Oil enters and leaves a ram's steel barrel through two connections, and this is one of them, so 80 are needed a year. The barrel is 147 mm outside, with a flat spot face 35 mm across, 70 mm from its axis, and a 13 mm oil hole in the middle. A valve block 68 mm wide is held against the connection by an M22 × 1.5 hollow bolt that reaches 14 mm in, and must stay clear of the barrel. Pressure peaks reach 350 bar.

The connection has to give the bolt its thread, the valve a flat face, and the weld enough metal. A plain ring does all three, turned and parted from S355 bar, which welds to the barrel.

It is 34 mm across, so it drops into the 35 mm spot face and is located by it. Round the M22 thread 6 mm of wall remain. That is thick for its radius, so the stress is highest at the bore: 35 MPa × (17² + 11²) / (17² − 11²) = 85 MPa at the pressure peak, a quarter of the 345 MPa at which S355 bar of this size yields.

The height is 16 mm. The bolt's 14 mm of thread fit with 2 mm to spare, and the top face stands 12.5 mm above the barrel, which keeps the valve block off it. The thread is milled after welding, since the heat would distort a finished one. A tap won't do: the barrel's spot face then closes the bore at 16 mm, and even a bottoming tap leaves the last 3 mm or so short of full thread, where the bolt needs 14 mm. The bore has 0.5 mm chamfers to start the bolt, and the outer edges are broken by 1 mm.

The model, in build123d:

```python
"""Port boss."""

from build123d import *

def chamfered(d, start, end, size, inside=False):
    """A plain diameter with both ends broken, as (diameter, z) points."""
    mouth = d + 2 * size if inside else d - 2 * size
    return [(mouth, start), (d, start + size), (d, end - size), (mouth, end)]


PORT_D = 34
PORT_H = 16
BIG_PORT = 22


def half_section(outside, inside=None):
    """Half of a turned piece's section, from (diameter, z) points."""
    inside = inside or [(0, outside[0][1]), (0, outside[-1][1])]
    with BuildSketch(Plane.XZ, mode=Mode.PRIVATE) as section:
        Polygon(*[(d / 2, z) for d, z in (*outside, *reversed(inside))], align=None)
    return section.sketch


with BuildPart() as boss:
    revolve(half_section(chamfered(PORT_D, 0, PORT_H, 1), chamfered(BIG_PORT, 0, PORT_H, 0.5, True)), Axis.Z)

result = boss.part
```
